Background: a robot's wheel hangs on swinging arms. Each arm has two pivots, 176 mm apart, on the side of a welded steel box.

Requirements for the piece that holds one pivot:
- The pivot axis is level and parallel to the box's side, 26.5 mm out from it.
- The box's side is a frame of 25 mm square tubes. The lower arm's pieces are welded to a level tube, the upper arm's to two upright ones, whose middles are 202 mm apart.
- The arm's sleeve is 30 mm in diameter. With its bushes it is 41 mm long, and it needs 0.5 mm of float at each end.
- The pin is a shoulder screw, 10 mm in diameter, with 50 mm between its head and its nut's seat.
- Loads: 1.5 kN across the pin, and 0.9 kN along it when the wheel drives or brakes.
- The pins of both pivots must be in line.
- Outdoors. Yearly need: 48.

Two supports for the pin, joined by a flat back, make a channel. It is 50 mm wide outside, to suit the screw, with 4 mm walls, which leaves 42 mm inside for the sleeve and its float.

The load along the pin is the hard one. It bends the sides at the back, 22.5 mm from the pin. The screw ties both together, so each takes half: 450 N × 22.5 mm on a 30 × 4 mm section is 127 MPa, safe in S235. That needs a screw without slack. Its shoulder may be up to 0.25 mm too long, and 0.1 mm already leaves one side with the whole 900 N: 253 MPa, over S235's 235. So shim rings, 10 × 16 mm, go under the head until 0.05 mm or less is left, which keeps the worse side to 189 MPa. Across the pin, the holes see only 19 MPa.

So where the box backs it fully, a 30 mm length of channel, 40 mm deep, is enough, and a saw cut makes it. The 22.5 mm behind the axis clears the sleeve's 15 mm radius. The holes are reamed to 10.03 mm after welding, both pivots in one pass, to bring them into line.

The upper arm's pieces need more behind them than the upright tubes. These back only 24.5 mm of the 50 mm, so on them alone one side stands on a free back, 23.5 mm from the tube. Half the load across the pin, 750 N, then bends that back to 220 MPa. The free side is soft and takes only about a fifth of the load along the pin, but this adds 55 MPa: 275 MPa in all, against 235.

So the box's designer is asked for a 40 × 12 mm flat bar, 177 mm long, between the two upright tubes on each side of the box. It sits with its middle at the height of the upper pins, flush with the tubes' outer faces, and its welds are ground flush there. The box doesn't have this bar yet, and without it the upper arm's pieces are too weak, so it must be in place before they are welded on. It backs both over their full width, and leaves 5 mm above and below each for the weld. Even if only one end held the bar, and one side took the whole 900 N along the pin, 32.5 mm from the bar's middle, the bar would see (750 × 23.5 + 900 × 32.5) / 960 = 49 MPa.

CAD program (CadQuery, mm):

```python
"""Pivot bracket."""

import cadquery as cq

NOSE_X = 96
NOSE_TUBE = 25
NOSE_SIDE = NOSE_X + NOSE_TUBE / 2
PIVOT_X = 135
BRACKET_W, BRACKET_H, BRACKET_WALL, BRACKET_L = 50, 40, 4, 30
PIN_D = 10
PIN_PLAY = 0.03

channel = (
    cq.Workplane("XY")
    .box(BRACKET_W - 2 * BRACKET_WALL, BRACKET_H - BRACKET_WALL, BRACKET_L, centered=(True, False, True))
    .translate((0, BRACKET_WALL, 0))
)
pin_bore = (
    cq.Workplane("YZ")
    .center(PIVOT_X - NOSE_SIDE, 0)
    .circle((PIN_D + PIN_PLAY) / 2)
    .extrude(BRACKET_W / 2, both=True)
)

bracket = (
    cq.Workplane("XY")
    .box(BRACKET_W, BRACKET_H, BRACKET_L, centered=(True, False, True))
    .cut(channel)
    .cut(pin_bore)
)

result = bracket
```
